Design the piece that throws the dart in a toy robot's arm. Positions run forward along the barrel from the elbow.

- Barrel: bore 9.2 mm at 17.7, widening to 10.2 at 68. A side slot, 5 mm wide, starts at 24.2.
- Spring: 8 mm outside, 7 mm inside, pressing forward from 25.7 with 5 N when cocked.
- Dart: a cross of blades 6.6 mm wide, with shoulders at 48 when loaded; ahead of them by 20 mm the stroke ends on four ribs. Its tail is 4.3 mm wide and reaches back to 38.
- Catch: a bar across the slot at 28.85 to 31.25, its edge 6.5 mm from the axis. It must hold the cocked piece. It can move 2.7 mm outward against a light spring.

Pushing in the dart must cock it. The muzzle's hole is a cross with arms 1.45 mm wide: a wire or nail of up to 2.1 mm can get in along the axis, and a wire of up to 1.4 mm beside it. Neither may cock it. It slides dry, thousands of times; 100,000 pieces a year.

The nail decides the form. If the plunger is a tube, a thin rod on the axis runs straight through it, while the dart's wide shoulders push it back. The bore is 4.6 mm at the foot of a funnel, and takes the dart's 4.3 mm tail.

The funnel is for a wire beside the axis: one of up to 1.4 mm in an arm of the cross would land on a flat front and cock the plunger. It slopes at 45° from 8 mm to the bore, 1.7 mm deep, and leaves a rim of 0.2 mm, so that the edge isn't a feather. A single wire slides to the middle and through, while the dart's four shoulders keep each other centred and still push. Sharply cut wire may bite into the funnel, so this must be tried on the first mouldings.

Two neighbours have to suit the funnel. The dart's designer is asked to build its shoulders out at the same slope, back by 0.7 mm at their outer edge and 1.85 mm at the tail. Merely cut to that slope, they would meet the funnel 1.85 mm late, and the dart has only 1.5 mm of travel to spare for cocking.

The designer of the piece with the muzzle and the four ribs is asked for two changes. The ribs are built out into the funnel too, by up to 1.7 mm, and so centre the plunger at rest, where the barrel leaves its front 0.9 mm of play each way. And the passage from the muzzle to the plunger, 12.4 mm long and 11 mm wide, is narrowed to 7.3 mm up to 0.2 mm from the plunger's rim, and cored to keep its wall thin. In the wide passage, a wire that leans out by 3° would miss the funnel, land on the rim and cock the plunger.

The body reaches from 25.7 to 48 and is 8.8 mm thick at the rear, 0.4 less than the barrel's narrowest bore. It tapers to 8.4 at the front for the mould.

One fin, 4.6 mm wide, runs in the slot. Its flat front at 28.8 rests on the catch and reaches 8.3 mm out, so 1.8 mm is engaged; the catch's 2.7 mm of travel frees it. Its rear slopes from 6.1 to 8.3 mm, and this ramp moves the catch aside during cocking.

Acetal slides dry against the barrel and catch, and injection moulding makes tube and fin in one shot, with the mould parting at the fin's front face.

The model, in FreeCAD:

```python
"""Plunger.  The dart pushes it back to cock it; the ramp behind its fin then moves the catch aside."""

import math
import FreeCAD as App
import Part
from FreeCAD import Vector

DEEP_DRAFT = 0.6
PLAY = 0.2
PLUNGER, PLUNGER_D, PLUNGER_BORE, FIN, FIN_HEEL, FIN_END = (25.7, 48), 8.8, 4.6, (8.3, 4.6), 6.1, 28.8
FUNNEL = 1.7  # depth of the front's 45 degree funnel, which leads a wire beside the axis into the bore


def peg(d, z0, z1, draft):
    """A round pad, d across at z0."""
    base, way, length = Vector(0, 0, z0), Vector(0, 0, z1 - z0), abs(z1 - z0)
    if draft:
        return Part.makeCone(d / 2, d / 2 - length * math.tan(math.radians(draft)), length, base, way)
    return Part.makeCylinder(d / 2, length, base, way)


def mouth(d, z, way, lead):
    """The lead-in of a hole of d that opens at z, upward (1) or downward (-1), to be cut."""
    return peg(d + 2 * (lead + PLAY), z + way * PLAY, z - way * (lead + PLAY), 45)


(y0, y1), r = PLUNGER, PLUNGER_D / 2
body = peg(PLUNGER_D, FIN_END, y0, 0).fuse(peg(PLUNGER_D, FIN_END, y1, DEEP_DRAFT))

profile = [(-r + 1, y0), (-FIN_HEEL, y0), (-FIN[0], FIN_END - 0.5), (-FIN[0], FIN_END), (-r + 1, FIN_END)]
points = [Vector(x, -FIN[1] / 2, z) for x, z in profile]
fin = Part.Face(Part.makePolygon(points + points[:1])).extrude(Vector(0, FIN[1], 0))

plunger = body.fuse(fin).removeSplitter()
plunger = plunger.cut(peg(PLUNGER_BORE, y1, y0 - 1, -DEEP_DRAFT))
plunger = plunger.cut(mouth(PLUNGER_BORE, y1, 1, FUNNEL))

result = plunger.removeSplitter()
Part.show(result)
```
